- Holds the feet of forty rubber sensor fingers on a pipeline inspection pig, and houses their ten circuit cards.
- Datum: the rear end face of the ring that the feet sit on, 180 to 228 mm across. It has ten M6 threads on a 200 mm circle, the first at 18°. A 180 mm vessel runs through.
- Each foot ends in a tongue from 114 to 125.8 mm radius, which stands 1.5 mm past the datum when free. Outside the tongue, the foot's shoulder lies 2.5 mm ahead of the datum.
- The feet must be squeezed firmly and kept from pulling outward.
- Cards: 56 × 20 × 1 mm, with solder joints up to 2.5 mm long beneath. They are potted, with leads leaving rearward.
- Behind their feet, the fingers' undersides start at 135 mm radius.
- Each finger is pressed with up to 15 N, in oil or gas.
- Ten a year.

One ring can do both jobs, because the space behind the feet is free for the cards. I turn it from 6061 aluminium and mill the pockets.

Its flat front face pushes the tongues in by 1.5 mm. A rim from 126 to 134 mm radius reaches 4 mm forward over them and presses the shoulders by the same 1.5 mm. The rubber is held by squeeze, and the rim hooks the tongue so that it can't pull outward.

The body is 12 mm thick. Ten pockets, 56.4 × 20.4 mm and 6 mm deep, lie at 116 mm radius, one every 36°, so each card serves the four fingers next to it. The middle of each pocket goes 3 mm deeper and leaves a ledge 2 mm wide. The card rests on the ledge, over a 3 mm floor. The longest solder joints, at 2.5 mm, clear that floor by 0.5 mm. With a middle only 2.5 mm deep they would just touch it, and could short the card.

The ten screw holes stand between the pockets, on the ring's pattern. The bore is 180.5 mm, to slide over the vessel.

The part in CadQuery (millimetres):

```python
"""Finger clamp."""

import cadquery as cq

EDGE = 0.5  # lead-in on turned edges
CLEAR = {3: 3.4, 4: 4.5, 5: 5.5, 6: 6.6, 8: 9, 10: 11, 12: 13.5}
RING_BORE_R = 90.05
CARD = (56, 20, 1)
POCKET_PLAY, LEDGE, SOLDER_ROOM = 0.4, 2, 3  # the cards lie on a ledge, their 2.5 mm solder joints 0.5 clear of the floor
FINGER_HOOK_R = 126
FINGER_HOOK = 4
CLAMP_R, CLAMP_T, CLAMP_SCREW_R, CLAMP_CARD_R, CLAMP_POCKET = 134, 12, 100, 116, 6
CLAMP_COUNT, CLAMP_SCREW_START = 10, 18


def pockets(board, z, depth):
    """Cutters for all card seats, from z upward, with the cards' long sides tangential."""
    pocket = (
        cq.Workplane("XY")
        .box(board[1] + POCKET_PLAY, board[0] + POCKET_PLAY, depth, centered=(True, True, False))
        .edges("|Z")
        .fillet(2.1)
        .val()
    )
    return (
        cq.Workplane("XY", origin=(0, 0, z))
        .polarArray(CLAMP_CARD_R, 0, 360, CLAMP_COUNT)
        .eachpoint(lambda loc: pocket.moved(loc))
    )


inner = RING_BORE_R + 0.2
clamp = (
    cq.Workplane("XZ")
    .polyline(
        [
            (inner + EDGE, 0),
            (FINGER_HOOK_R, 0),
            (FINGER_HOOK_R, -FINGER_HOOK + EDGE),
            (FINGER_HOOK_R + EDGE, -FINGER_HOOK),
            (CLAMP_R - EDGE, -FINGER_HOOK),
            (CLAMP_R, -FINGER_HOOK + EDGE),
            (CLAMP_R, CLAMP_T - EDGE),
            (CLAMP_R - EDGE, CLAMP_T),
            (inner + EDGE, CLAMP_T),
            (inner, CLAMP_T - EDGE),
            (inner, EDGE),
        ]
    )
    .close()
    .revolve(360, (0, 0, 0), (0, 1, 0))
)

screws = (
    cq.Workplane("XY")
    .polarArray(CLAMP_SCREW_R, CLAMP_SCREW_START, 360, CLAMP_COUNT)
    .circle(CLEAR[6] / 2)
    .extrude(CLAMP_T)
)

result = (
    clamp.cut(screws)
    .cut(pockets(CARD, CLAMP_T - CLAMP_POCKET, CLAMP_POCKET))
    .cut(pockets([side - 2 * LEDGE for side in CARD], CLAMP_T - CLAMP_POCKET - SOLDER_ROOM, SOLDER_ROOM))
)
```
